A toy fires four rockets in one turn of a shaft, one every 60°. Each has a sprung striker that a cam draws back and lets go. Please design a single cam for all four; that makes 200,000 a year.

The shaft is a steel hexagon, 4 mm across flats, turning at 170° a second. Distances are from its axis. The striker's lug has a flat face behind the shaft, square to its travel, and reaches 0.5 mm past the axis on the side where the cam leaves it. It rests at 7 mm, must be drawn to 13 mm, and on release needs a free run to 4 mm before it is brought back to 7. It pushes with up to 7 N, or 12 N if dry.

The cam runs in a slot 3.8 mm wide. Along the shaft, neighbouring hubs stand 4.3 mm to one side of the slot's middle and 5.1 mm to the other.

Rest, draw and release map directly on the outline. A base circle of 7 mm radius holds the striker at rest. A straight flank, tangent to that circle, leads out to a tip at 13 mm. Behind the tip the outline falls almost radially to a flat 3.9 mm from the axis, so the striker drops at once. The flat's far end returns it to 7 mm. That end lies on the base circle 64° behind the tip, because the lug slips off the tip only when the cam has turned 5.7° past the point where the tip is in line with the travel. A far end at 55°, which would set the flat square to the tip, would by then catch the lug at 4.55 mm and stop the striker 0.55 mm early. From 64°, the whole flat lies within 3.9 mm at release, and the way to 4 mm stays open for 3° of turn. The tip is a land 0.8 mm wide rather than a point, since it slides under the full spring load.

The plate is 3 mm thick, with 0.4 mm to spare on each side of the slot. Its 7 mm hub reaches 4.1 mm one way and 4.9 mm the other, so the cams space each other with 0.2 mm of play.

I mould it in PA6, tough enough for the snap. The hexagon bore, 3.92 mm, is a push fit. It can go on in 60° steps, so one cam serves all four shots.

The model, in build123d:

```python
"""Trip cam. It draws the striker back, drops it onto the flat, and returns it to the dwell; it turns from +x toward +y."""

import math
from itertools import accumulate
from typing import NamedTuple
from build123d import *

WALL = 2.0
THIN = 1.6  # wall of inner mouldings, trims and small shells
RIB = 1.2
DRAFT = math.tan(math.radians(1.5))  # outer walls
RIB_DRAFT = math.tan(math.radians(0.6))  # ribs, bosses and bores
END_DRAFT = math.tan(math.radians(2.5))  # the ends of round forms that lie in a parting
COVE, THIN_COVE = WALL / 2, THIN / 2  # radii of inside corners
LAND, SEAT = 5, 2.5  # the part of a through bore, and of a blind one, that has no draft
SNUG = 0.05  # a side, between pieces that only locate each other
PRESS = 0.04  # on the diameter, steel in plastic
OVERRUN = 8  # how far a half's body is drawn past its parting before it is trimmed
SPIGOT = 1.2  # how far a screw boss enters its partner


class Screw(NamedTuple):
    """A self-tapping pan-head screw, with its holes and bosses."""
    d: float
    length: float
    head: float
    head_height: float
    pilot: float
    clearance: float
    recess: float
    boss: float
    head_boss: float
    floor: float


SHELL_SCREW = Screw(2.6, 8, 4.9, 2.16, 2.1, 2.9, 5.6, 5.2, 8.4, 2.0)
SMALL_SCREW = Screw(2.0, 6, 3.8, 1.66, 1.6, 2.3, 4.2, 4.2, 6.8, 1.6)
MODULE = 0.5
SHIFT = 0.3
PINION, WHEEL, OUTPUT = 10, 28, 40  # teeth
STAGE = MODULE * (PINION + WHEEL) / 2 + 0.05
LAST_STAGE = MODULE * (PINION + OUTPUT) / 2 + 0.05
WORM_D = 5
WORM_STAGE = MODULE * (WHEEL / 2 - SHIFT) + WORM_D / 2 + 0.05
GEAR_PIN = 2
HEX = 4
HEX_BORE = HEX - 2 * PRESS
MOTOR_FLATS = 15
MOTOR_NOSE = (6, 1.6)
MOTOR_TAIL = (10, 2)
MOTOR_TAGS = 7.5
CASE_X, CASE_Y, CASE_Z = (-21.7, 20.8), (-11.2, 29.4), (-7.7, 10)  # the room in a worm gearbox
CASE_MOTOR_X, CASE_EAR_X, CASE_EAR_THICK, CASE_EARS = 3.5, 18, 2.6, (-16.5, 35)
CASE_SCREWS, CASE_PIN, OUTPUT_HUB = [(-15.5, -4.5), (17, 25.8)], (-6.4, 18), 7.4
CAM_LOW, CAM_DWELL, CAM_HIGH, CAM_THICK = 4, 7, 13, 3
CAM_HUB = 7
CAM_ENDS = (-4.1, 4.9)
X, Y, Z = Vector(1, 0, 0), Vector(0, 1, 0), Vector(0, 0, 1)


def sin(degrees):
    return math.sin(math.radians(degrees))


def cos(degrees):
    return math.cos(math.radians(degrees))


def polar(r, degrees):
    return r * cos(degrees), r * sin(degrees)


def flipped(points):
    return [(-p[0], *p[1:]) for p in reversed(points)]


def both(points):
    """A whole outline from its right half."""
    return [*points, *(p for p in flipped(points) if p[0])]


def rect(u0, u1, v0, v1):
    return [(u0, v0), (u1, v0), (u1, v1), (u0, v1)]


def centred(u, v, width, height):
    return rect(u - width / 2, u + width / 2, v - height / 2, v + height / 2)


def inset(points, by):
    """An outline with each side moved inward."""
    ring = [Vector(*p[:2]) for p in points]
    way = math.copysign(1, sum(a.cross(b).Z for a, b in zip(ring, ring[1:] + ring[:1])))
    normals = [Z.cross(b - a).normalized() * way for a, b in zip(ring, ring[1:] + ring[:1])]
    return [tuple(p + (m + n) * (by / (1 + m.dot(n))))[:2] for p, m, n in zip(ring, normals[-1:] + normals, normals)]


def polyhedron(facets):
    return Solid(Shell([Face(Wire.make_polygon(corners)) for corners in facets])).fix()


def convex(planes):
    """The solid behind all planes, each a normal and its distance from the origin."""
    facets = []
    for normal, far in planes:
        frame = Plane(normal * far, z_dir=normal)
        ring = [frame.from_local_coords(p) for p in rect(-900, 900, -900, 900)]
        for other, limit in planes:
            if other is not normal:
                out, kept = [other.dot(p) - limit for p in ring], []
                for a, b, p, q in zip(ring, ring[1:] + ring[:1], out, out[1:] + out[:1]):
                    kept += [a] * (p < 1e-7) + ([a + (b - a) * (p / (p - q))] if min(p, q) < -1e-7 and max(p, q) > 1e-7 else [])
                ring = kept
        if len(ring) > 2:
            facets.append(ring)
    return polyhedron(facets)


def evened(rows, count):
    """Rows at even steps, on curves that pass through the given ones and never overshoot them."""
    steps = [math.hypot(b[0] - a[0], max(abs(v - u) for u, v in zip(a[1:4], b[1:4]))) for a, b in zip(rows, rows[1:])]
    rates = [[(v - u) / h for u, v in zip(a, b)] for a, b, h in zip(rows, rows[1:], steps)]
    slopes = [rates[0], *([2 * p * q / (p + q) if p * q > 0 else 0 for p, q in zip(a, b)] for a, b in zip(rates, rates[1:])), rates[-1]]
    starts, out = [0, *accumulate(steps)], []
    for i in range(count):
        s = i * starts[-1] / (count - 1)
        k = max(j for j in range(len(steps)) if starts[j] <= s)
        t, h = (s - starts[k]) / steps[k], steps[k]
        out.append([(1 + 2 * t) * (1 - t) ** 2 * a + t * (1 - t) ** 2 * h * p + t * t * (3 - 2 * t) * b + t * t * (t - 1) * h * q
                    for a, b, p, q in zip(rows[k], rows[k + 1], slopes[k], slopes[k + 1])])
    return out


def turned(profile, origin, axis, toward, angle=360):
    """A profile of (radius, distance along the axis), revolved from the side toward."""
    origin = Vector(origin)
    return Solid.revolve(Face(Wire.make_polygon([origin + toward * r + axis * s for r, s in profile])), angle, Axis(origin, axis))


def coned(profile, true_at):
    """The profile of a round form with draft on its flat ends; its sizes hold at the radius true_at."""
    ring, way = list(profile), math.copysign(END_DRAFT, sum(r0 * s1 - r1 * s0 for (r0, s0), (r1, s1) in zip(profile, profile[1:] + profile[:1])))
    for k, (r1, s1) in enumerate(profile):
        r0, s0 = profile[k - 1]
        if s0 == s1:
            ring[k - 1], ring[k] = ((r, s1 + way * math.copysign(1, r1 - r0) * (r - true_at)) for r in (r0, r1))
    return ring


class Half:
    """One side of a parting plane: u and v lie in the plane, and h rises along the way that the mould's cavity draws off.
    A form given a wall is the room inside that form; a negative wall grows it."""

    def __init__(self, origin, u, v, pull):
        self.origin, self.u, self.v, self.pull = Vector(origin), u, v, pull

    def at(self, u, v, h=0.0):
        return self.origin + self.u * u + self.v * v + self.pull * h

    def opposite(self):
        return Half(self.origin, self.u, self.v, -self.pull)

    def swapped(self):
        return Half(self.origin, self.v, self.u, self.pull)

    def height(self, point):
        return (point - self.origin).dot(self.pull)

    def depth(self, body, u, v):
        """How high a body stands at this place."""
        return max(self.height(p) for p, _ in body.find_intersection_points(Axis(self.at(u, v), self.pull)))

    def tiers(self, *levels):
        """A solid through outlines whose sides run parallel, each with its h."""
        rings = [[self.at(*p[:2], h) for p in outline] for outline, h in levels]
        sides = [[low[k - 1], low[k], high[k], high[k - 1]] for low, high in zip(rings, rings[1:]) for k in range(len(low))]
        return polyhedron([rings[0], rings[-1], *sides])

    def pad(self, outline, h0, h1, slope=DRAFT):
        """The outline at h0, narrowing toward h1."""
        return self.tiers((outline, h0), (inset(outline, slope * abs(h1 - h0)), h1))

    def rounded(self, body, r, h):
        """A body with all edges rounded but those at h."""
        return body.fillet(r, [edge for edge in body.edges() if abs(self.height(edge.center()) - h) > 0.01])

    def tub(self, outline, h0, h1, r, slope=RIB_DRAFT):
        """A pad that is rounded away from h0."""
        return self.rounded(self.pad(outline, h0, h1, slope), r, h0)

    def rib(self, outline, tip, root):
        return self.pad(outline, tip, root, -RIB_DRAFT)

    def web(self, outline, tip, floor):
        """A rib that meets a flat floor in a cove."""
        with BuildPart() as part:
            add(self.rib(outline, tip, floor + 1))
            add(self.pad(inset(outline, -2 * COVE), floor, floor + 2, 0))
            fillet(part.edges(Select.NEW), COVE)
        return part.part

    def relief(self, outline, face, height):
        """A low bevelled panel on a flat face."""
        return self.tiers((inset(outline, -0.33), face - 1.5), (inset(outline, -0.3), face - 0.5), (inset(outline, 0.6 * height), face + height))

    def plinth(self, outline, top, bevel, wall=0.0, base=-OVERRUN):
        """A drafted block with a bevelled top; the outline is that at the parting."""
        shoulder = top - bevel - 0.4 * wall
        return self.tiers(*((inset(outline, wall + DRAFT * min(h, shoulder) + 0.8 * max(h - shoulder, 0)), h) for h in (base - wall, shoulder, top - wall)))

    def post(self, u, v, d, h0, h1, slope=-RIB_DRAFT):
        """Round, d across at h0; it widens toward h1 unless a slope is given."""
        plane = Plane(self.at(u, v, h0), x_dir=self.u * cos(37) + self.v * sin(37), z_dir=self.pull * (h1 - h0))
        return Solid.make_cone(d / 2, d / 2 - slope * abs(h1 - h0), abs(h1 - h0), plane) if slope else Solid.make_cylinder(d / 2, abs(h1 - h0), plane)

    def hole(self, u, v, d, h0, h1):
        return self.post(u, v, d, h0, h1, 0)

    def turned(self, u, v, profile):
        """Round about the mould's way, from a profile of (radius, h)."""
        return turned([(0, profile[0][1]), *profile, (0, profile[-1][1])], self.at(u, v), self.pull, self.u * cos(37) + self.v * sin(37))

    def bearing(self, u, v, d, h0, h1):
        """A long bore, cored from both ends: it is d across in the middle."""
        middle, flare = (h0 + h1) / 2, d / 2 + RIB_DRAFT * (h1 - h0 - LAND) / 2
        return self.turned(u, v, [(flare + 0.3, h0 - 0.1), (flare, h0 + 0.3), (d / 2, middle - LAND / 2), (d / 2, middle + LAND / 2), (flare, h1 - 0.3),
                                  (flare + 0.3, h1 + 0.1)])

    def socket(self, u, v, d, mouth, end, floor, step=0.0):
        """A blind bore with a lead-in. It is d across as far as end, where it may step down, and is cored on with draft to its floor."""
        r, end = d / 2, min(end, floor - 0.5)
        flare = r + RIB_DRAFT * max(end - mouth - SEAT, 0)
        seat = [(flare + 0.35, mouth - 0.1), (flare, mouth + 0.4), *[(r, end - SEAT)] * (end - mouth > SEAT + 0.5), (r, end)]
        return self.turned(u, v, [*seat, *[(r - step, end)] * (step > 0), (r - step - RIB_DRAFT * (floor - end), floor)])

    def slot(self, a, b, d, h0, h1, slope=0.0):
        """Round-ended, from centre a to centre b."""
        def ring(r, h):
            p, q = self.at(*a, h), self.at(*b, h)
            along = (q - p).normalized() * r
            side = self.pull.cross(along)
            return Wire([Edge.make_line(p + side, q + side), Edge.make_three_point_arc(q + side, q + along, q - side), Edge.make_line(q - side, p - side),
                         Edge.make_three_point_arc(p - side, p - along, p + side)])
        if slope:
            return Solid.make_loft([ring(d / 2, h0), ring(d / 2 - slope * abs(h1 - h0), h1)], ruled=True)
        return Solid.extrude(Face(ring(d / 2, h0)), self.pull * (h1 - h0))

    def barrel(self, u, v, along, profile, true_at=None):
        """Round about a line that lies in the parting and passes through u, v."""
        return turned(coned(profile, true_at) if true_at else profile, self.at(u, v), along, -self.pull)

    def rod(self, u, v, along, d, s0, s1):
        return self.barrel(u, v, along, rect(0, d / 2, s0, s1))

    def block(self, rim, crown, wall=0.0, r=2.5, flat=None, cove=0.0):
        """A faceted block with blended edges: r outside, cove in its room.
        Its drafted sides rise from the rim's corners (u, v, h) to their h, and facets lead on to the crown's points."""
        points = [self.at(*inset(rim, DRAFT * h)[k], h) for k, corner in enumerate(rim) for h in (-2 * OVERRUN, corner[2])] + [self.at(*p) for p in crown]
        blend, planes = cove if wall else r, []
        for facet in ConvexPolyhedron(points, align=None, mode=Mode.PRIVATE).faces().sort_by(SortBy.AREA, reverse=True):
            if all(facet.normal_at().dot(normal) < cos(2) for normal, _ in planes):
                planes.append((facet.normal_at(), facet.normal_at().dot(facet.center()) - wall - blend))
        core = convex(planes + [(flat.pull, flat.pull.dot(flat.origin) - wall - blend)] if flat else planes)
        return core.offset_3d([], blend, kind=Kind.ARC) if blend else core

    def limb(self, rows, wall=0.0, open_start=False, count=12):
        """A flowing body along v through rows (v, u0, u1, h, rise, run): rise and run are the sizes of its rounded corners, along h and along u."""
        rows, inner = evened(rows, count), []
        for k, row in enumerate(rows):
            a, b = rows[max(k - 1, 0)], rows[min(k + 1, count - 1)]
            growth = [way * (b[i] - a[i]) / (b[0] - a[0]) for i, way in ((1, -1), (2, 1), (3, 1))]
            mean = sum(growth) / 3
            shift = wall * (-1 if open_start else 1) if k == 0 else -wall if k == count - 1 else wall * mean / math.hypot(1, mean)
            low, high, top = (wall * math.hypot(1, g) - g * shift for g in growth)
            inner.append((row[0] + shift, row[1] + low, row[2] - high, row[3] - top, max(row[4] - top, 0.8), max(row[5] - (low + high) / 2, 0.8)))
        sections = []
        for k, (v, u0, u1, h, rise, run) in enumerate(inner):
            lean, run = DRAFT * (1 - 2 * k / (count - 1)), min(run, (u1 - u0) / 2 - DRAFT * h - 0.4)
            side = [(0, -OVERRUN - wall), (0, h - rise), (0, h - 0.45 * rise), (0.45 * run, h), (run, h)]
            left, right = ([self.at(u + way * (du + DRAFT * z), v + lean * z, z) for du, z in side] for u, way in ((u0, 1), (u1, -1)))
            sections.append(Wire([Edge.make_line(*left[:2]), Edge.make_bezier(*left[1:]), Edge.make_line(left[-1], right[-1]), Edge.make_bezier(*right[:0:-1]),
                                  Edge.make_line(right[1], right[0]), Edge.make_line(right[0], left[0])]))
        return Solid.make_loft(sections)

    def coved(self, room, r, axis, *ends, above=-OVERRUN):
        """A room with a cove round its first (0) or last (-1) end along the axis."""
        faces = room.faces().sort_by(axis)
        return room.fillet(r, [edge for end in ends for edge in faces[end].edges() if self.height(edge.center()) > above])

    def roll(self, rows, top, wall=0.0):
        """Sides that roll over from an outline at the parting to a smaller one at the top; rows are (u, v) of both."""
        def level(t):
            share = 0.3 * t + 0.7 * t * t * (t > 0)
            return Wire.make_polygon([self.at(*p, t * top) for p in inset([(u + (p - u) * share, v + (q - v) * share) for u, v, p, q in rows], wall)])
        return Solid.make_loft([level(t) for t in (-0.1 - wall / 50, 0.25, 0.6, 1 + wall / 50)])

    def beyond(self):
        return self.pad(rect(-500, 500, -500, 500), 0, -200, 0)

    def head_boss(self, u, v, meet=SPIGOT, screw=SHELL_SCREW):
        """The boss that a screw's head bears in. It meets its partner at h = meet, in a socket that locates the two shells."""
        return self.post(u, v, screw.head_boss, meet - SPIGOT, 60)

    def head_holes(self, u, v, meet=SPIGOT, screw=SHELL_SCREW, play=SNUG, toward=None):
        """The socket for the partner's boss, the screw's hole and its head's recess. A socket that points toward a place is a slot, with its play along it only."""
        mouth, seat, hole = meet - SPIGOT, meet + screw.floor, max(screw.clearance / 2, screw.d / 2 + play)
        bore = [(hole, meet), (hole, seat), (screw.recess / 2, seat), (screw.recess / 2 + 60 * RIB_DRAFT, seat + 60)]
        if toward:
            way, d = (Vector(toward) - (u, v)).normalized() * play, screw.boss + 2 * SNUG
            ends = (u - way.X, v - way.Y), (u + way.X, v + way.Y)
            return self.turned(u, v, bore).fuse(self.slot(*ends, d + 0.6, mouth - 0.1, mouth + 0.4, 0.6), self.slot(*ends, d, mouth + 0.4, meet))
        socket = screw.boss / 2 + play
        return self.turned(u, v, [(socket + 0.3, mouth - 0.1), (socket, mouth + 0.4), (socket, meet), *bore])

    def boss(self, u, v, tip=-SPIGOT, screw=SHELL_SCREW):
        """The boss that a screw cuts its thread in."""
        return self.post(u, v, screw.boss, tip, 60)

    def pilot(self, room, u, v, tip=-SPIGOT, screw=SHELL_SCREW):
        """Its pilot hole with a lead-in, cored down to the wall."""
        return self.socket(u, v, screw.pilot, tip, tip + 4, min(self.depth(room, u, v) - 0.2, tip + 10 * screw.pilot))

    def tie(self, u, v, du, dv, width):
        """A web from a boss to the wall beside it."""
        return self.slot((u, v), (u + du, v + dv), width, 0.1, 60, -RIB_DRAFT)

    def screw_at(self, u, v, seat):
        """The place of a screw that is driven from this side."""
        return Plane(self.at(u, v, seat), x_dir=self.u, z_dir=self.pull).location


def shell(skin, room, inside, beyond):
    """A half shell: the skin less its room, with the bosses and ribs that stand in the room, trimmed at the parting."""
    with BuildPart() as part:
        add(skin)
        add(room.cut(*inside) if inside else room, mode=Mode.SUBTRACT)
        add(beyond, mode=Mode.SUBTRACT)
        for feature in inside:
            if (proud := feature & beyond) and proud.volume > 0.01:
                add(proud)
    return part.part


ORIGIN = Vector(0, 0, 0)
UP, DOWN = Half(ORIGIN, X, Y, Z), Half(ORIGIN, X, Y, -Z)


def sides(outline, heights):
    return both([(*p, h) for p, h in zip(outline, heights)])


def hex_bore(flats, z0, z1):
    """Cored from both ends, with a lead-in at each."""
    middle, land = (z0 + z1) / 2, min(LAND, z1 - z0 - 2) / 2
    flare = flats + 2 * RIB_DRAFT * ((z1 - z0) / 2 - land)
    levels = [(flare + 0.6, z0), (flare, z0 + 0.4), (flats, middle - land), (flats, middle + land), (flare, z1 - 0.4), (flare + 0.6, z1)]
    return UP.tiers(*(([polar(size / 2 / cos(30), 60 * k) for k in range(6)], z) for size, z in levels))


OUTPUT_Z = (5.1, 9.6)
CASE_GEARS = [(LAST_STAGE, STAGE), (LAST_STAGE, 0)]  # the worm's wheel, then the middle gear
CASE_WORM_Y = STAGE + WORM_STAGE


def gearbox_half(half):
    depth = CASE_Z[1] if half is UP else -CASE_Z[0]
    x1, y1 = CASE_X[1] + THIN, CASE_Y[1] + THIN
    case = half.tub(inset(rect(*CASE_X, *CASE_Y), -THIN), 0, depth + THIN, THIN_COVE + THIN)
    ears = [half.pad(rect(CASE_EAR_X - CASE_EAR_THICK, CASE_EAR_X, y - math.copysign(5, y), y + math.copysign(3.2, y)), 0, 4, RIB_DRAFT) for y in CASE_EARS]
    room = half.tub(rect(*CASE_X, *CASE_Y), -2, depth, THIN_COVE)
    inside = [half.rib(rect(CASE_MOTOR_X + 0.15, CASE_MOTOR_X + 1.5, CASE_WORM_Y - 4.9, y1), 0, 20)]
    if half is UP:
        skin = case.fuse(*ears, *(half.post(*at, 5.5, depth, depth + THIN + 1.2, 0.2) for at in CASE_GEARS))
        inside += [*(half.boss(*at, screw=SMALL_SCREW) for at in CASE_SCREWS),
                   *(half.rib(centred(x, CASE_WORM_Y, RIB, 10), MOTOR_FLATS / 2 + 0.1, 20) for x in (-16, -2))]
        holes = [*(half.pilot(room, *at, screw=SMALL_SCREW) for at in CASE_SCREWS), *(half.hole(*at, GEAR_PIN + 0.1, 0, sum(CASE_PIN) + 0.2) for at in CASE_GEARS),
                 half.hole(0, 0, OUTPUT_HUB + 0.2, 0, 20)]
    else:
        skin = case.fuse(*ears)
        inside += [*(half.head_boss(*at, screw=SMALL_SCREW) for at in CASE_SCREWS), half.rib(rect(CASE_SCREWS[1][0] - 1.5, x1, CASE_SCREWS[1][1] - 1.5, y1), 0, 20),
                   *(half.post(*at, 4.6, 2, 20) for at in CASE_GEARS), half.post(0, 0, 9.8, 0.25 - OUTPUT_Z[0], 20)]
        holes = [*(half.head_holes(*at, screw=SMALL_SCREW) for at in CASE_SCREWS), *(half.hole(*at, GEAR_PIN + 0.1, 0, 0.2 - CASE_PIN[0]) for at in CASE_GEARS),
                 half.post(0, 0, OUTPUT_HUB + 0.3, -OUTPUT_Z[0], 20, RIB_DRAFT)]
    with BuildPart() as part:
        add(shell(skin, room, inside, half.beyond()))
        add(holes + gearbox_notches(), mode=Mode.SUBTRACT)
    return part.part


def gearbox_notches():
    """Seats for the motor's nose and tail, ways for its tags, and the holes of the mounting ears."""
    tail = CASE_X[0] - 3, CASE_X[0] + 0.2
    return [UP.rod(0, CASE_WORM_Y, X, MOTOR_NOSE[0] + 0.1, CASE_MOTOR_X - 1, CASE_MOTOR_X + 3), UP.rod(0, CASE_WORM_Y, X, MOTOR_TAIL[0] + 0.1, *tail),
            *(UP.rod(0, CASE_WORM_Y + way * MOTOR_TAGS, X, 2.6, *tail) for way in (1, -1)),
            *(UP.rod(0, y, X, SHELL_SCREW.clearance, CASE_EAR_X - 4, CASE_EAR_X + 1) for y in CASE_EARS)]


def make_gearbox_base():
    return gearbox_half(DOWN)


def cam(base, corners, meets):
    """A plate cam on a hub: a base circle, and a lobe through these corners that comes back to it at the angles given."""
    with BuildPart() as part:
        with BuildSketch(Plane.XY.offset(-CAM_THICK / 2)):
            with BuildLine():
                Polyline(polar(base, meets[0]), *corners, polar(base, meets[1]))
                ThreePointArc(polar(base, meets[1]), polar(base, 180), polar(base, meets[0]))
            make_face()
        extrude(amount=CAM_THICK)
        add([UP.post(0, 0, CAM_HUB, 0, end, RIB_DRAFT) for end in CAM_ENDS])
        add(hex_bore(HEX_BORE, *CAM_ENDS), mode=Mode.SUBTRACT)
    return part.part


base = make_gearbox_base()

flat = 64  # degrees from the tip back to the flat's far end, which clears the striker's way to CAM_LOW for 3 degrees after release

result = cam(CAM_DWELL, [(CAM_LOW, 0.6), polar(CAM_HIGH, -3.5), polar(CAM_HIGH, 0)], (-flat, math.degrees(math.acos(CAM_DWELL / CAM_HIGH))))
```
